Each live pin of an appliance plug is gripped by one of these. Depths run behind the socket's floor, on the pin's axis.

- Pins are 4.0 to 4.8 mm thick and 19 mm long; some are sleeved down to 11 mm.
- Hold every pin with at least 2 N. A plug with two 4.8 mm pins and two side clips of 8.5 N must come out at 54 N or less.
- Carry 10 A continuously.
- Fit a round pocket of 11 mm with flats 7.9 mm apart. At 26.4 mm it opens into a seat of 13.2 mm, cut flat 6.25 mm off axis on the tail's side, whose ledges beyond the pocket's flats take pull; a lid at 27 mm takes push.
- Leave through the lid, 5.9 mm off axis on one side, and offer a weld face for a 1 mm² core beyond 31.5 mm.
- 200,000 a year, in dry rooms.

Sleeves end at 11 mm, so the jaws pinch at 13 mm. The contact is a U of spring-hard phosphor bronze, 0.6 mm thick, with jaws 7.6 mm wide and a free gap of 2.6 mm. At an estimated 12.4 N/mm, each jaw presses a 4 mm pin with 9 N and a 4.8 mm pin with 14 N. With a friction of 0.3 the thin pin holds with 5 N and the whole plug with 22 N. Root stress is 13.8 x 13.6 / 0.456 = 410 MPa, under the 550 MPa yield.

The flared mouths taper to 4 mm, so their corners can swing in the round pocket. An ear on one side and the tail on the other rest on the ledges. The tail, 3.6 mm wide, gives 2.2 mm² for 10 A. It bends along the grain and so has a wider radius, 1.8 mm. A progressive die makes the part, left bare for the weld.

The part in CadQuery (millimetres):

```python
"""Socket contact.

Origin on the pin's axis, 27 mm behind the socket's floor, at the back of the U; z points away from the floor.
"""

import math
import cadquery as cq

SPRING_T, SPRING_BEND = 0.6, 1.2  # spring-hard phosphor bronze, CuSn6
JAW_W, JAW_TIP_W, JAW_SPAN, JAW_L, JAW_LEAN, JAW_FLARE, JAW_FLARE_ANGLE = 7.6, 4, 7.6, 14, 9.3, 3.3, 24
EAR_Y = 5.5
TAIL_Y = 5.9
TAIL_W = 3.6
TAIL_L = 9.5
TAIL_BEND = 1.8


def spring_line(t, span, leg, lean, ramp, ramp_angle):
    """Middle line (x, z) of a U whose legs lean in and end in ramps that lead a plug in."""
    lean, ramp_angle = math.radians(lean), math.radians(ramp_angle)
    root = (span / 2, -t / 2)
    nose = (root[0] - leg * math.sin(lean), root[1] - leg * math.cos(lean))
    tip = (nose[0] + ramp * math.sin(ramp_angle), nose[1] - ramp * math.cos(ramp_angle))
    return [(-x, z) for x, z in (tip, nose, root)] + [root, nose, tip]


JAW_LINE = spring_line(SPRING_T, JAW_SPAN, JAW_L, JAW_LEAN, JAW_FLARE, JAW_FLARE_ANGLE)
TAIL_LINE = [(EAR_Y, -SPRING_T / 2), (-TAIL_Y, -SPRING_T / 2), (-TAIL_Y, TAIL_L)]  # (y, z) from a contact's ear to its tail


def strip(plane, line, t, bend, width):
    """Strip bent along its middle line, centred on the plane; bend is the inside radius."""
    points = [cq.Vector(x, y) for x, y in line]
    normals = [cq.Vector(a.y - b.y, b.x - a.x).normalized() for a, b in zip(points, points[1:])]
    before, after = normals[:1] + normals, normals + normals[-1:]
    offsets = [(m + n) * (t / 2 / (1 + m.dot(n))) for m, n in zip(before, after)]
    left = [p + o for p, o in zip(points, offsets)]
    right = [p - o for p, o in zip(points, offsets)]

    outline = [(p.x, p.y) for p in left + right[::-1]]
    body = cq.Workplane(plane).workplane(offset=-width / 2).polyline(outline).close().extrude(width)

    # each bend has its inside radius on the side it turns to
    frame = cq.Plane.named(plane)
    for i in range(1, len(points) - 1):
        turns_left = before[i].cross(after[i]).z > 0
        inside, outside = (left[i], right[i]) if turns_left else (right[i], left[i])
        for corner, radius in ((inside, bend), (outside, bend + t)):
            middle = frame.toWorldCoords((corner.x, corner.y)).toTuple()
            body = body.edges(cq.selectors.NearestToPointSelector(middle)).fillet(radius)
    return body


def tail():
    """A contact's ear and tail."""
    return strip("YZ", TAIL_LINE, SPRING_T, TAIL_BEND, TAIL_W)


def make_socket_contact():
    (_, nose_z), (_, tip_z) = JAW_LINE[-2:]
    jaws = strip("XZ", JAW_LINE, SPRING_T, SPRING_BEND, JAW_W)
    # the flares taper, to swing in the round pocket
    taper = (
        cq.Workplane("YZ")
        .polyline([(JAW_W / 2, nose_z), (JAW_TIP_W / 2, tip_z), (JAW_TIP_W / 2, tip_z - 1), (JAW_W / 2, tip_z - 1)])
        .close()
        .extrude(JAW_SPAN, both=True)
    )
    return jaws.cut(taper).cut(taper.mirror("XZ")).union(tail())


result = make_socket_contact()
```
